This first segment carries a robot finger; a worm wheel inside turns it. Datum: middle of the knuckle axis; y to the back, z to the tip; mm.

- Housing cheeks: 10.6 apart, up to z 8.6. Behind y 4.3 the housing reaches up to z 10.5. The room between the cheeks has a radius of 8.5 round the axis, and its floor in front is at z -8.7.
- Worm: 8 across, along z at y 10.75.
- Shaft 3. Wheel sector 4.6 wide, held by two 2 mm dowels at y/z 3.8/1.2 and 0.7/-3.9. Its set screw is reached from the back, 60° toward the tip.
- A link 1.5 thick, eyes 4.4, runs up the middle plane from a fixed 2.5 pin, at y/z -4.1/-2.5 when straight, to a pin in the next segment, then at 2.5/36.
- Next segment: tongue 9.2 wide, end radius 7, on a 2.5 pin at z 40.
- A second link's 2 mm pin: y/z -3.4/37.9.
- A cover closes the back from z 12 to 27; its screw comes from the palm at x 3.3, z 15.6.

The knuckle bends 90° and sees 1.6 N m. Indoors, 120 a year.

At 120 a year, with slots and pockets from every side, this is a sintered PA12 piece. Its pin seats are sintered 0.6 mm small in diameter, and are drilled and reamed in line through both cheeks, so the joints stay parallel. The model shows them finished but for the last 0.02 mm; for the blank that is sintered, set `stock` to 0.6.

The root is a 10 mm tongue, 0.3 mm clear of each housing cheek. The wheel drops in from the back between its two halves. The dowels carry the 1.6 N m at 4 mm radius, about 200 N each. With 5 mm of nylon to bear on, that is 200 / (2 x 5) = 20 MPa.

A 2.1 mm slot up the middle gives the link 0.3 mm on each side. It is open at the back, under the cover. A curved slot lets the fixed pin pass as the finger bends.

The far end is a fork with a 9.7 mm gap, 0.25 mm clear of the next tongue on each side. Thin slits at both joints let grease in.

The model, in build123d:

```python
"""Finger first phalanx."""

from collections import namedtuple
from math import cos, radians, sin, tan
from build123d import *

BOTTOM = (Align.CENTER, Align.CENTER, Align.MIN)
THROUGH = 40  # length of a cut that goes right through
LEAD_IN = 0.3
Size = namedtuple("Size", "first second end seam width radius tongue joint_pin end_pin pad_roll")
LONG = Size(first=40, second=25, end=27, seam=9, width=15.4, radius=7, tongue=4.6, joint_pin=15, end_pin=14, pad_roll=0)
THUMB = Size(first=23, second=0, end=30, seam=10.5, width=17.5, radius=8.2, tongue=5.3, joint_pin=16, end_pin=0, pad_roll=-40)  # its pad is turned toward the fingers
FULL_BEND = 90  # here the silicone tips press on the palm; the outer joints then stand at 92 to 94 degrees
CLEAN_UP = 0.02  # the finished pieces are drawn with this last cut still on them
SIDE_PLAY, TURN_PLAY = 0.25, 0.3
PIN = 2
FIRST_PIN = 2.5
PIN_PLAY = 0.05
LINK_T = 1.5
LINK_EYE = 4.4
LINK_PLAY = 0.3
LINK_WAY = LINK_T / 2 + LINK_PLAY  # half width
CRANK_ANGLE = 32
FIRST_CRANK = 4.8
END_CRANK = 4
SLIT_X, SLIT_W = -3, 1.2  # grease slits at the knuckle and the middle joint
LID_Y, LID_FROM, LID_TO, LID_SCREW, LID_SEAT, LID_KEY = 4, 12, 13, (3.3, 15.6), -4.6, 4.4  # cover on the back of the first phalanx
WHEEL_W = 4.6
WHEEL_FACE = 5.6
DRIVE_PIN_R, DRIVE_PIN_ANGLES, SET_SCREW_ANGLE = 4, (18, -80), 60  # from the back toward the tip
SHAFT_D = 3
TONGUE = 5
CASE_TOP = 8.6
CAP_TOP = 10.5
FORK_BACK = 4.3
SHROUD_R = 8.3
HUB_R = 7.15
TAPPING_CLEAR = 2.4
HEAD_ROOM = 4.6


def section(z, width, front, back, full):
    """A rounded outline across a digit; full runs from 0.55 (an ellipse) to 1 (nearly square)."""
    mid, half = (front + back) / 2, width / 2
    with BuildSketch(Plane.XY.offset(z)) as outline:
        with BuildLine():
            for x in (-half, half):
                for y in (front, back):
                    Bezier((x, mid), (x, mid + (y - mid) * full), (x * full, y), (0, y))
        make_face()
    return outline.sketch


def side_plane(x):
    """The face at x, looking outward."""
    return Plane.YZ.offset(x) if x > 0 else Plane((x, 0, 0), (0, -1, 0), (-1, 0, 0))


def facing(x, y, z, way):
    """A place on a face that looks along y (way 1) or against it (way -1)."""
    return Location(Plane((x, y, z), (1, 0, 0), (0, way, 0)))


def pair(place):
    return [(-place[0], place[1]), place]


def polar(radius, angle):
    return radius * cos(radians(angle)), radius * sin(radians(angle))


def seat(size, stock, depth=THROUGH, lead_in=LEAD_IN):
    """A hole with a lead-in, smaller in diameter by the stock that is still to be cut."""
    CounterSinkHole((size - stock) / 2, size / 2 + lead_in, depth, 90)


def pin_sweep(radius, width, under=0, over=0):
    """The way of a link's fixed end round the joint, as the phalanx beyond the joint sees it."""
    return SlotArc(Edge.make_circle(radius, start_angle=180 + CRANK_ANGLE - FULL_BEND - over, end_angle=180 + CRANK_ANGLE + under), width, mode=Mode.PRIVATE)


def beyond_round_end(z, radius, way):
    """What lies outside the round end of a phalanx, seen along its axis."""
    with BuildSketch(Plane.YZ) as waste:
        with Locations((0, z + way * 10)):
            Rectangle(30, 20)
        with Locations((0, z)):
            Circle(radius, mode=Mode.SUBTRACT)
    return waste.sketch


def hinge_room(x, z, radius, way, slope):
    """The room in which the next phalanx turns: a fork's gap (way 1), or the shoulder beside a tongue (way -1)."""
    r = radius + TURN_PLAY
    corners = [(-14, -r - 14 * tan(radians(slope))), (-0.5, -r - 0.05), (0, 0), (3, -0.65 * r), (14, -0.65 * r), (14, 14), (-14, 14)]
    with BuildSketch(Plane.YZ.offset(x)) as room:
        with Locations((0, z)):
            Circle(r)
            Polygon(*[(u, way * v) for u, v in corners][::way], align=None)
    return room.sketch


def crank(radius):
    """Where a link's fixed end lies (y, z) from the joint before it."""
    return -radius * cos(radians(CRANK_ANGLE)), -radius * sin(radians(CRANK_ANGLE))


def first_skin(size):
    if size is THUMB:
        rows = [(-9, 17, -SHROUD_R, 7.5, 0.95), (2, 17.4, -SHROUD_R, 10, 0.95), (12, size.width, -8.4, 11.5, 0.85), (size.first, 16.8, -8.1, 8.1, 0.82), (size.first + 9, 16.2, -7.7, 6.5, 0.8)]
    else:
        rows = [(-9, size.width, -SHROUD_R, 7.5, 0.98), (6, size.width, -SHROUD_R, 7.5, 0.95), (23, size.width - 0.2, -7.7, 7.3, 0.82), (size.first, size.width, -6.9, 6.9, 0.78), (size.first + 8, size.width - 0.3, -6.5, 6.6, 0.78)]
    with BuildPart() as skin:
        loft([section(*row) for row in rows])
    return skin.part


DRIVE_PINS = [polar(DRIVE_PIN_R, angle) for angle in DRIVE_PIN_ANGLES]


def first_blank(size, stock):
    """First phalanx of any digit: two cheeks that are pinned to the worm wheel between them, the way for the link, and a fork."""
    with BuildPart() as phalanx:
        add(first_skin(size))
        with BuildSketch(Plane.YZ):  # round the hub, clear of the worm and its cap
            with Locations((0, CAP_TOP + 0.4)):
                Rectangle(30, 30, align=(Align.CENTER, Align.MAX))
            with Locations((FORK_BACK - 0.4, 0)):
                Rectangle(20, 20, align=(Align.MAX, Align.MIN), mode=Mode.SUBTRACT)
            with Locations(((HUB_R - SHROUD_R + 0.05) / 2, 0)):
                SlotOverall(SHROUD_R - 0.05 + HUB_R, 2 * HUB_R, mode=Mode.SUBTRACT)
        extrude(amount=THROUGH, both=True, mode=Mode.SUBTRACT)
        with BuildSketch(Plane.XZ):  # shoulders
            with Locations(*pair((TONGUE + 5, CASE_TOP + 1.2 - 12))):
                RectangleRounded(10, 24, 2)
        extrude(amount=THROUGH, both=True, mode=Mode.SUBTRACT)
        with BuildSketch(Plane.YZ):  # the wheel goes in from the back; its room opens as a window toward the palm
            Polygon((-10, -10), (10, -10), (10, 6.9), (-0.4, 6.9), (-2.7, 3), (-FIRST_CRANK, 0), (-FIRST_CRANK, -3.8), (-10, -3.8), align=None)
        extrude(amount=WHEEL_W / 2 + 0.1, both=True, mode=Mode.SUBTRACT)
        with BuildSketch(Plane.YZ):
            add(pin_sweep(FIRST_CRANK, FIRST_PIN + 2 * TURN_PLAY, 1, 1))
        extrude(amount=THROUGH, both=True, mode=Mode.SUBTRACT)
        with BuildSketch(Plane.YZ):
            eye = LINK_EYE / 2 + LINK_PLAY
            Polygon((-FIRST_CRANK - eye, -5), (1, -5), (1.8, 6.9), (2.6, CAP_TOP + 0.4), (6.5, size.first - 4), (-1, size.first - 4), (-5.6, 7), (-FIRST_CRANK - eye, 1.5), align=None)
        extrude(amount=LINK_WAY, both=True, mode=Mode.SUBTRACT)
        with BuildSketch(Plane.YZ.offset(SLIT_X)):
            Polygon((-10, -3), (-FIRST_CRANK, -3), (-FIRST_CRANK, 1.5), (-10, 1.5), align=None)
            if size is not THUMB:
                Polygon((-10, size.first - 13), (-5, size.first - 13), (-3, size.first - 4), (-10, size.first - 4), align=None)
        extrude(amount=SLIT_W / 2, both=True, mode=Mode.SUBTRACT)
        with Locations(Rot(SET_SCREW_ANGLE - 90, 0, 0) * Pos(0, 0, WHEEL_FACE)):  # way in for the wheel's set screw
            Cylinder(LINK_WAY + 0.15, THROUGH, align=BOTTOM, mode=Mode.SUBTRACT)
        extrude(beyond_round_end(size.first, size.radius, 1), amount=THROUGH, both=True, mode=Mode.SUBTRACT)
        extrude(hinge_room(0, size.first, size.radius, 1, 20), amount=size.tongue + SIDE_PLAY, both=True, mode=Mode.SUBTRACT)
        with Locations(side_plane(TONGUE)):
            seat(SHAFT_D + PIN_PLAY, stock, lead_in=0.2)
            with Locations(*DRIVE_PINS):
                seat(PIN, stock, lead_in=0.2)
        with Locations(side_plane(size.width / 2 - 0.5 * (size is THUMB))):
            with Locations((0, size.first)):
                seat(FIRST_PIN, stock)
    return phalanx.part


def lid_key(size, play):
    """The bar under the cover that locates it and takes its screw."""
    with BuildSketch(Plane.XZ.offset(-LID_Y)) as key:
        with Locations((LID_SCREW[0], LID_FROM + 1 - play)):
            RectangleRounded(LID_KEY + 2 * play, size.first - LID_TO - LID_FROM - 2.5 + 2 * play, 1.5 + play, align=(Align.CENTER, Align.MIN))
    return key.sketch


size = LONG
stock = CLEAN_UP

x, z = LID_SCREW
y_pin, z_pin = crank(END_CRANK)
with BuildPart() as phalanx:
    add(first_blank(size, stock))
    with Locations((0, LID_Y, LID_FROM)):  # seat of the cover
        Box(THROUGH, 10, size.first - LID_TO - LID_FROM, align=(Align.CENTER, Align.MIN, Align.MIN), mode=Mode.SUBTRACT)
    with Locations((0, 0, LID_FROM)):  # the link's way lies open under the cover
        Box(2 * LINK_WAY, 10, size.first - LID_TO - LID_FROM, align=(Align.CENTER, Align.MIN, Align.MIN), mode=Mode.SUBTRACT)
    extrude(lid_key(size, 0.2), amount=LID_Y - 0.8, mode=Mode.SUBTRACT)
    with Locations(facing(x, LID_SEAT, z, -1)):
        Cylinder(HEAD_ROOM / 2, 10, align=BOTTOM, mode=Mode.SUBTRACT)
        Hole(TAPPING_CLEAR / 2, 8)
    with Locations(side_plane(size.width / 2 - 0.15)):
        with Locations((y_pin, size.first + z_pin)):
            seat(PIN, stock)

result = phalanx.part
```
